- Holds the end of a gear axle in an aluminium servo case, and takes the end thrust of the steel gear beside it.
- Three per servo, 9,000 a year, all alike.
- Datum: the case face around the seat.
- Seat: 2.5 bore, 1.2 deep at the shallowest, with a 0.15 chamfer at its mouth. The surrounding metal is 4 wide at the narrowest.
- Axle: hardened steel. Two places hold a plain end, 1.494 across, that slips in at assembly; one holds a 1.515 foot for good.
- The gear's end face runs 0.35 from the case face at the closest and needs some float.
- Up to 65 N sideways from the axle; grease, fine dust.

A steel gear would wear an aluminium face, so a flange has to stand between them. Phosphor bronze runs well against steel. The bush is turned and drilled from bar, then reamed, so bore and outside stay concentric; any error there shifts a gear centre.

The flange is 3.1 across and 0.3 thick, which leaves the gear 0.05 of float at the closest place. The body is 2.52 across, 0.02 tight in its seat, and 1.1 long, so it never touches the bottom.

One 1.5 bore serves both duties: it slips over the 1.494 end and grips the 1.515 foot. With about 1.1 mm of straight bore, 65 N gives 65 / (1.5 x 1.1) = 39 MPa. A 0.3 chamfer on the flange side leads the axle in. Pressing closes the bore slightly, so the two slip-fit bushes are lapped to a plug gauge in place.

The model, in OpenSCAD:

```openscad
// Pin bush. z = 0 is the underside of the flange.

$fn = 96;

lead_in = 0.15;
seat_lead_in = 0.3;
flange_t = 0.3;
pin_bore = 1.5;
bush_d = 2.5;
bush_press = 0.02;
bush_l = 1.1;
flange_d = 3.1;

bore = pin_bore / 2;
seat = (bush_d + bush_press) / 2;

// Half the section of the bush, from (radius, z) corners.
rotate_extrude()
    polygon([
        [bore, -bush_l],
        [seat - lead_in, -bush_l],
        [seat, lead_in - bush_l],
        [seat, 0],
        [flange_d / 2, 0],
        [flange_d / 2, flange_t],
        [bore + seat_lead_in, flange_t],
        [bore, flange_t - seat_lead_in]
    ]);
```
